- Insulating nose of an EDM wire guide. Depths run from the guide's rear face.
- Steel core, 0 to 3.5 mm deep: 16-sided ring 9.6 mm across flats, side grooves, four lugs out to 12.5 mm beside two 2 mm key notches with floors 10.2 mm apart; M6 bore, 60° seat.
- Spigot ends at 3.3 mm; its water bore is 4 mm.
- Die stack, rear to front: funnel 3.28 x 1.4 mm with a 3 mm mouth; mounted diamond 3.32 x 1 mm; cap with a flange 3.28 x 0.5 mm and a spigot 2.4 x 0.7 mm.
- Diamond within 5 µm of the core's seat; its mount is true to 2 µm.
- Stack loads: 58 N forward, 45 N rearward, 5 N sideways.
- Pass 0.7 l/min at 15 bar.
- Cup room: 14 mm across to 3.3 mm depth, narrowing to 8 mm at 9.8 mm.
- Deionised water; 8,000 yearly.

PBT-GF30 insulates, is stiff and takes up little water. Moulded over the core, it fills the grooves and grips the lugs, so it can neither pull off nor turn.

The rim is 12.5 mm across, and a 25° flank clears the narrowing cup. The body ends at 8.5 mm, flush with the cap. The key notches run on into the flank.

The die seat is bored to 3.3 mm after moulding, in one chucking with the last cut on the steel seat. It grips the mount by 0.02 mm and gives the ceramics 0.02 mm of play. A shoulder at 7.8 mm, round a 2.5 mm hole, takes 58 N at 23 MPa. At the rear, a lip staked hot to 2.9 mm covers the funnel's rim and sees 33 MPa in a jam.

Two holes, 0.5 mm square, pass about 1 l/min. They widen toward the nose so that their pins draw. Only 0.46 mm of wall separates them from the seat, which is the spot to watch.

CAD program (CadQuery, mm):

```python
"""Body."""

from math import cos, pi, radians, tan
import cadquery as cq

GUIDE_D = 12.5
RIM_LENGTH = 2
RIM_CHAMFER = 0.3
FLANK_ANGLE = 25  # a side
CORE_LENGTH = 3.5
RING_FLATS, RING_SIDES = 9.6, 16  # a polygon, and its size across the flats
LUGS_WIDTH = 4.2  # over a pair of lugs
NOTCH_WIDTH = 2
NOTCH_FLOORS = 10.2  # across both notches
KEY_DEPTHS, KEY_WIDTH, KEY_FLOORS = (1.1, 2.9), 1.2, 8.4  # each side, a groove that locks the plastic on and a rebate that feeds it
SEAT_D = 3.3  # bored in one chucking with the finishing cut on the cone seat
STACK_DEPTH = 4.9
FUNNEL_LENGTH = 1.4
CAP_LENGTH = 1.2
CAP_FLANGE = 0.5
DIE_LENGTH = 1
DIE_DEPTH = STACK_DEPTH + FUNNEL_LENGTH
CAP_DEPTH = DIE_DEPTH + DIE_LENGTH
SHOULDER_DEPTH = CAP_DEPTH + CAP_FLANGE
GUIDE_LENGTH = CAP_DEPTH + CAP_LENGTH
SEAM_DEPTH, SEAM_STEP = 1, 0.05  # the parting line round the rim
FLOOR_D, FLOOR_DEPTH = 5.4, 3.6  # where the floor's cone begins
WELL_D, WELL_DEPTH = 3.6, 4.4
LIP_D, LIP_DEPTH = 2.9, 4.8  # staked hot over the funnel's rim
NOSE_HOLE_D = 2.5
FLUSH_SIZE, FLUSH_CIRCLE = 0.5, 4.8  # two square water holes along the wire, in line with the notches
FLUSH_OUTLET = (0.8, 0.6)  # their draft widens them to the nose face


def slope(angle):
    return tan(radians(angle))


def flank_r(depth):
    return GUIDE_D / 2 - (depth - RIM_LENGTH) * slope(FLANK_ANGLE)


def make_envelope(length=GUIDE_LENGTH):
    """The outside that core and body share: rim, flank and the two key notches."""
    notches = (
        cq.Workplane("XY", origin=(0, 0, -length))
        .rarray(1, NOTCH_FLOORS + GUIDE_D, 1, 2)
        .box(NOTCH_WIDTH, GUIDE_D, length, centered=(True, True, False))
    )
    return (
        cq.Workplane("XZ")
        .polyline([(0, 0), (0, -length), (flank_r(length), -length), (GUIDE_D / 2, -RIM_LENGTH),
                   (GUIDE_D / 2, -RIM_CHAMFER), (GUIDE_D / 2 - RIM_CHAMFER, 0)])
        .close()
        .revolve(360, (0, 0, 0), (0, 1, 0))
        .cut(notches)
    )


def make_core_outside():
    lugs = cq.Workplane("XY").rect(LUGS_WIDTH, GUIDE_D + 1).extrude(-CORE_LENGTH)
    core = (
        cq.Workplane("XY")
        .polygon(RING_SIDES, RING_FLATS / cos(pi / RING_SIDES))
        .extrude(-CORE_LENGTH)
        .union(lugs)
        .intersect(make_envelope(CORE_LENGTH))
    )
    for depth in KEY_DEPTHS:
        keys = (
            cq.Workplane("XY", origin=(0, 0, -depth - KEY_WIDTH))
            .rarray(KEY_FLOORS + RING_FLATS, 1, 2, 1)
            .box(RING_FLATS, RING_FLATS, KEY_WIDTH, centered=(True, True, False))
        )
        core = core.cut(keys)
    return core


def make_body_outside():
    """The plastic with its flushing holes, but without the passage along its axis."""
    seam = (
        cq.Workplane("XY", origin=(0, 0, -SEAM_DEPTH))
        .circle(GUIDE_D)
        .circle(GUIDE_D / 2 - SEAM_STEP)
        .extrude(-RIM_LENGTH)
    )
    body = make_envelope().cut(seam).cut(make_core_outside())
    for side in (1, -1):
        flush_hole = (
            cq.Workplane("XY", origin=(0, side * FLUSH_CIRCLE / 2, -FLOOR_DEPTH))
            .rect(FLUSH_SIZE, FLUSH_SIZE)
            .workplane(offset=FLOOR_DEPTH - GUIDE_LENGTH)
            .rect(*FLUSH_OUTLET)
            .loft()
        )
        body = body.cut(flush_hole)
    return body


FLOOR_CONE = [(0, -CORE_LENGTH), (FLOOR_D / 2, -CORE_LENGTH), (FLOOR_D / 2, -FLOOR_DEPTH)]
STAKED_LIP = [(WELL_D / 2, -WELL_DEPTH), (LIP_D / 2, -LIP_DEPTH), (LIP_D / 2, -STACK_DEPTH), (SEAT_D / 2, -STACK_DEPTH)]
NOSE_SHOULDER = [(SEAT_D / 2, -SHOULDER_DEPTH), (NOSE_HOLE_D / 2, -SHOULDER_DEPTH), (NOSE_HOLE_D / 2, -GUIDE_LENGTH), (0, -GUIDE_LENGTH)]
passage = (
    cq.Workplane("XZ")
    .polyline(FLOOR_CONE + STAKED_LIP + NOSE_SHOULDER)
    .close()
    .revolve(360, (0, 0, 0), (0, 1, 0))
)

outside = make_body_outside()
result = outside.cut(passage)
```
